- Closes the top of a sealed traction battery case under a vehicle's deck.
- It lies on a flat aluminium rim, 1,800 × 800 mm outside, 32 mm wide and 10 mm thick.
- A 4 mm round rubber cord lies in a 3 mm deep groove, 22 mm in from the rim's edge, and must be pressed flat to the rim all round.
- The rim has 34 M6 threads, 9 mm in from its edge: 12 on each long side at 150 mm pitch and 5 on each short side at 160 mm, centred.
- Frame members stand 20 mm outside the rim's long sides and 50 mm outside its short sides. The closed case is lifted between them from below.
- Splashing water, dust and vibration; no load on top.
- The case is opened on a bench for service. One a year.

A sheet this large must stay flat between screws and shed water away from the joint. I use 3 mm aluminium 5052-H32, laser cut, with all four edges folded down. The folds stiffen the edge where the cord pushes up, and they carry drips past the joint: they reach 22 mm below the sheet, 12 mm beyond the rim's lower face.

The alloy takes an inside bend radius of 3 mm, equal to its thickness. The folds' inner faces then stand 3 mm outside the rim, and the lid measures 1,812 × 812 mm overall. That leaves 14 mm to the frame on each long side. Each fold stops 3 mm short of the corner, so neighbouring folds don't collide in the press and no corner needs welding.

The 34 screw holes are 7 mm, the coarse clearance for M6, because errors add up over a pattern 1.8 m long. They lie outside the cord, so they need no seals of their own. Screwed down on the rim, the sheet squeezes the cord by 1 mm, a quarter of its thickness.

The part in FreeCAD (millimetres):

```python
"""Battery lid. It is drawn with its top down; its edges are turned over the rim."""

import FreeCAD as App
import Part
from FreeCAD import Vector

Z = Vector(0, 0, 1)
SIDES = (-1, 1)


def both(points):
    """The points and their mirror images across y = 0."""
    return [(x, side * y) for x, y in points for side in SIDES]


TRAY_L = 1760
TRAY_Y = 375
TRAY_T = 3
TRAY_WALL = TRAY_L / 2 - 5  # the outer face of an end wall
RIM_X = TRAY_WALL + 25
RIM_Y = TRAY_Y + 25
LID_EDGE = 25
LID_SCREWS = [*both([(x, RIM_Y - 9) for x in range(-825, 826, 150)]), *((end * (RIM_X - 9), y) for end in SIDES for y in range(-320, 321, 160))]
LID_HOLE = 7  # ISO 273 coarse, for the long pattern


def pins(points, d, length):
    return [Part.makeCylinder(d / 2, length, Vector(x, y, 0)) for x, y in points]


def plate(corners, thickness):
    return Part.Face(Part.makePolygon(corners + corners[:1])).extrude(Z * thickness)


def rectangle(x0, x1, y0, y1):
    return [Vector(x, y, 0) for x, y in ((x0, y0), (x1, y0), (x1, y1), (x0, y1))]


def flange(a, b, thickness, radius, height):
    """A square flange that folds up from the edge a to b of a plate; the plate lies to the left."""
    way = b - a
    out = way.cross(Z).normalize()
    outer = radius + thickness

    def at(x, z):
        return a + out * x + Z * z

    def bend(r):
        """A quarter circle about the axis of the fold, from the plate to the flange."""
        s = r * 0.5 ** 0.5
        return Part.Arc(at(0, outer - r), at(s, outer - s), at(r, outer)).toShape()

    section = Part.Wire([
        Part.makeLine(at(0, thickness), at(0, 0)),
        bend(outer),
        Part.makeLine(at(outer, outer), at(outer, height)),
        Part.makeLine(at(outer, height), at(radius, height)),
        Part.makeLine(at(radius, height), at(radius, outer)),
        bend(radius),
    ])
    return Part.Face(section).extrude(way)


def lid_edges(corners):
    """Each stops short of the corners."""
    return [[p + (q - p).normalize() * TRAY_T for p, q in ((a, b), (b, a))] for a, b in zip(corners, corners[1:] + corners[:1])]


corners = rectangle(-RIM_X, RIM_X, -RIM_Y, RIM_Y)
lid = plate(corners, TRAY_T)
lid = lid.multiFuse([flange(a, b, TRAY_T, TRAY_T, LID_EDGE) for a, b in lid_edges(corners)]).removeSplitter()
lid = lid.cut(pins(LID_SCREWS, LID_HOLE, TRAY_T))

result = lid
Part.show(result)
```
